Please design the large gear in a quadcopter's rotor drive. It meets a PA6 pinion of 9 teeth, module 0.4, 20° pressure angle, profile shifted outward by 0.4 module, tip diameter 4.56 mm. The centres are 13 mm apart and the reduction is about 6.2 to 1. The pinion's teeth span z = 48.7 to 51.7 mm above the floor.

It sits on a steel shaft whose seat is 2.06 mm across before its knurl, from z = 47.8 to 51.2, above a 3.2 mm head. The gear comes down over the 2 mm shank. A 5 mm steel washer rests on top at z = 51.2 and takes 0.55 N of lift through the gear. The shaft can rise 0.2 mm and sink 0.3 mm.

Screw posts limit the radius to 11.9 mm. It runs at 6,700 rpm with 6.6 mN m at peak, greased once for life. 400,000 a year, and mass counts.

The 13 mm centres and the ratio settle the teeth: 0.4 x (9 + 56) / 2 = 13, so the wheel has 56. The pinion is shifted outward by 0.4 module, so this wheel is shifted inward by the same amount to keep the centres. Its tip diameter is then 22.9 mm, inside the posts.

The peak load is only 6.6 / 11.2 = 0.6 N at the teeth. Moulded acetal carries that easily and runs quietly on PA6.

The teeth are 2 mm wide, from z = 49 to 51. With the shaft fully up or down they still lie within the pinion's 3 mm. Six thin spokes, 1.2 mm high, join rim and hub and save mass.

The 4.6 mm hub fills the height between the shaft's head and the washer, so lift passes straight through it. Its 2.02 mm bore slides over the shank and presses onto the knurl, with a small chamfer to start it.

The model, in FreeCAD:

```python
"""Main gear."""

import math
import FreeCAD as App
import Part
from FreeCAD import Vector

MODULE = 0.4
GEAR_TEETH = 56
SHIFT = 0.4
BACKLASH = 0.1
MOTOR_Z = 53.5
SHAFT_D = 2
SHAFT_Z = 47
SHAFT_HEAD = (3.2, 0.8)
SEAT_D, PRESS = 2.06, 0.04  # the gear's seat as headed, before its knurl, and the gear's interference on it
WASHER = (2.2, 5, 0.3)  # ISO 7089 M2, greased: takes the lift between gear and lower bush
GEAR_Z = 49
GEAR_W = 2
BUSH_FLANGE = (5.2, 0.8)
END_FLOAT = 0.2
CARRIER_Z = MOTOR_Z - 1
GEAR_HUB = (SHAFT_Z + SHAFT_HEAD[1], CARRIER_Z - BUSH_FLANGE[1] - END_FLOAT - WASHER[2])


def polar(r, degrees, z=0):
    return Vector(r * math.cos(math.radians(degrees)), r * math.sin(math.radians(degrees)), z)


def toothed(teeth, shift, tip, z):
    """An involute wheel of 20 degrees, with a tooth on +x."""
    pitch, pressure = MODULE * teeth / 2, math.radians(20)
    base, root = pitch * math.cos(pressure), pitch - MODULE * (1.25 - shift)
    half_tooth = (MODULE * (math.pi / 2 + 2 * shift * math.tan(pressure)) - BACKLASH / 2) / (2 * pitch) + math.tan(pressure) - pressure
    low = max(base, root)
    flank = []
    for r in (low, 0.55 * low + 0.45 * tip, tip):
        a = math.acos(base / r)
        flank.append((r, math.degrees(half_tooth - math.tan(a) + a)))
    foot, edges = flank[0][1], []
    for k in range(teeth):
        at, following = 360 * k / teeth, 360 * (k + 1) / teeth
        rising = [polar(r, at - a, z) for r, a in flank]
        falling = [polar(r, at + a, z) for r, a in reversed(flank)]
        if low > root:
            edges.append(Part.LineSegment(polar(root, at - foot, z), rising[0]).toShape())
        edges.append(Part.Arc(*rising).toShape())
        edges.append(Part.LineSegment(rising[-1], falling[0]).toShape())
        edges.append(Part.Arc(*falling).toShape())
        if low > root:
            edges.append(Part.LineSegment(falling[-1], polar(root, at + foot, z)).toShape())
        edges.append(Part.LineSegment(polar(root, at + foot, z), polar(root, following - foot, z)).toShape())
    return Part.Face(Part.Wire(edges))


rim = MODULE * GEAR_TEETH / 2 - 1.7
wheel = toothed(GEAR_TEETH, -SHIFT, MODULE * (GEAR_TEETH / 2 + 1 - SHIFT), GEAR_Z)
gear = wheel.extrude(Vector(0, 0, GEAR_W))
gear = gear.cut(Part.makeCylinder(rim, GEAR_W + 2, Vector(0, 0, GEAR_Z - 1)))

spoke = Part.makeBox(rim, 1.4, 1.2, Vector(0.2, -0.7, GEAR_Z))
spokes = [spoke.rotated(Vector(0, 0, 0), Vector(0, 0, 1), 60 * k) for k in range(6)]
hub = Part.makeCylinder(4.6 / 2, GEAR_HUB[1] - GEAR_HUB[0], Vector(0, 0, GEAR_HUB[0]))
gear = gear.multiFuse(spokes + [hub]).removeSplitter()

bore = Part.makeCylinder((SEAT_D - PRESS) / 2, GEAR_HUB[1] - GEAR_HUB[0] + 2, Vector(0, 0, GEAR_HUB[0] - 1))
lead_in = Part.makeCone((SHAFT_D - 0.1) / 2 + 0.3, (SHAFT_D - 0.1) / 2, 0.3, Vector(0, 0, GEAR_HUB[0]))
gear = gear.cut(bore).cut(lead_in)

result = gear
Part.show(result)
```
